One pin should do three jobs in a toy robot: lock each wheel to its gear (two per wheel), work each arm as a crank pin, and carry the trailing wheel. That makes seven a robot, 700,000 a year.

Every socket is the same from its mouth: 3.1 mm across for 3.1 mm, then 2.5 mm for 1.2 mm, then at least 1.4 mm of free depth. What the pin holds lies outside the mouth. The wheel's hub reaches 7.6 mm out and the arm's outer face 7.5 mm; the trailing wheel's hub is 7.3 mm long and must turn freely. Bores and slot are 3.2 mm wide.

Wheel drive loads a pin with 1.9 N. A held arm may push with 10 N, 4.9 mm from the mouth. Children fit and remove it by hand.

The longest stack is the wheel's hub, at 7.6 mm, so I put the head 7.7 mm from the socket's mouth. That leaves 0.2 mm at the arm and 0.4 mm at the trailing wheel, and one pin serves all three.

The shank is 3 mm and runs 3.1 mm into the socket, which keeps the pin square. A held arm bends it with 10 x 4.9 = 49 N·mm, or 18 MPa at the mouth. The slit of the snap end stops 1.3 mm short of that section, so it is solid.

The tip steps down to 2.4 mm and splits into two prongs, whose 0.3 mm barbs catch behind the 2.5 mm lip. The 5 mm head, 1.6 mm thick, covers the bores and gives fingers an edge to pull.

It is moulded in acetal for the springy prongs and because arm and wheel rub on it dry.

The part in CadQuery (millimetres):

```python
"""Head pin. Its shoulder is z = 0 and its snap end points up; the socket's mouth is at z = -3.1, and the head is at the lower end."""

import cadquery as cq

PEG_D, SMALL_PEG_D = 3.0, 2.4
FIT = 0.1  # clearance of a peg in its seat
SEAT_D = PEG_D + FIT
SMALL_SEAT_D = SMALL_PEG_D + FIT
BARB, BARB_W = 0.3, 0.6  # height, and width as a share of the pin; on its way in a prong is strained about 3%
BARB_L, SLIT_L, SLIT_W = 1.2, 4.2, 0.9
GUIDE_L, LIP_L = 3.1, 1.2  # a pin's socket: a guide of the pin's size, then a lip for its shoulder and its barb
END_FLOAT = 0.2
LEAD_IN = 0.3
GEAR_OUT_X = 19.5
ARM_OUT_X = 27
HEAD_D, HEAD_H = 5, 1.6
HEAD_PIN_X = ARM_OUT_X + END_FLOAT
HEAD_PIN_FREE = HEAD_PIN_X - GEAR_OUT_X  # from under the head to the socket's mouth
AXLE_D = 4.5


def turned(points):
    """A section in the XZ plane through (radius, z) points, to revolve about z."""
    return cq.Workplane("XZ").polyline(points).close()


def slit(tip_z, length, width=SLIT_W):
    """The room between the prongs of a peg that ends at tip_z; it is open along x."""
    return (
        cq.Workplane("XY")
        .box(2 * AXLE_D, width, 2 * length)
        .edges("|X")
        .fillet(0.3)
        .translate((0, 0, tip_z))
    )


def snap_end(neck_l, d=PEG_D, hole_d=SEAT_D):
    """A peg on z = 0 for a hole neck_l long. Its barbs point along y; they are narrow and oval, so that the hole closes the prongs squarely."""
    crest_r, tip_z = hole_d / 2 + BARB, neck_l + BARB_L
    ramp = crest_r + 0.04 - d / 2
    oval = cq.Workplane("XY").slot2D(2 * crest_r, d + 0.1, 90).extrude(tip_z)
    barbs = (
        turned([(0, neck_l - 0.1), (d / 2 - 0.1, neck_l - 0.1), (d / 2 + ramp, neck_l + ramp), (d / 2 - 0.1, tip_z), (0, tip_z)])
        .revolve(360, (0, 0, 0), (0, 1, 0))
        .intersect(oval)
        .intersect(cq.Workplane("XY").box(BARB_W * d, 3 * crest_r, 3 * tip_z))
    )
    return plain_peg(tip_z, d).union(barbs)


def plain_peg(length, d=PEG_D):
    return cq.Workplane("XY").circle(d / 2).extrude(length).faces(">Z").edges().chamfer(LEAD_IN)


neck_l = LIP_L
d = SMALL_PEG_D
hole_d = SMALL_SEAT_D
slit_l = SLIT_L

pin = (
    cq.Workplane("XY")
    .circle(PEG_D / 2)
    .extrude(-(GUIDE_L + HEAD_PIN_FREE))
    .faces("<Z")
    .workplane()
    .circle(HEAD_D / 2)
    .extrude(HEAD_H)
    .faces("<Z")
    .edges()
    .fillet(0.3)
    .union(snap_end(neck_l, d, hole_d))
    .cut(slit(neck_l + BARB_L, slit_l))
)

result = pin
```
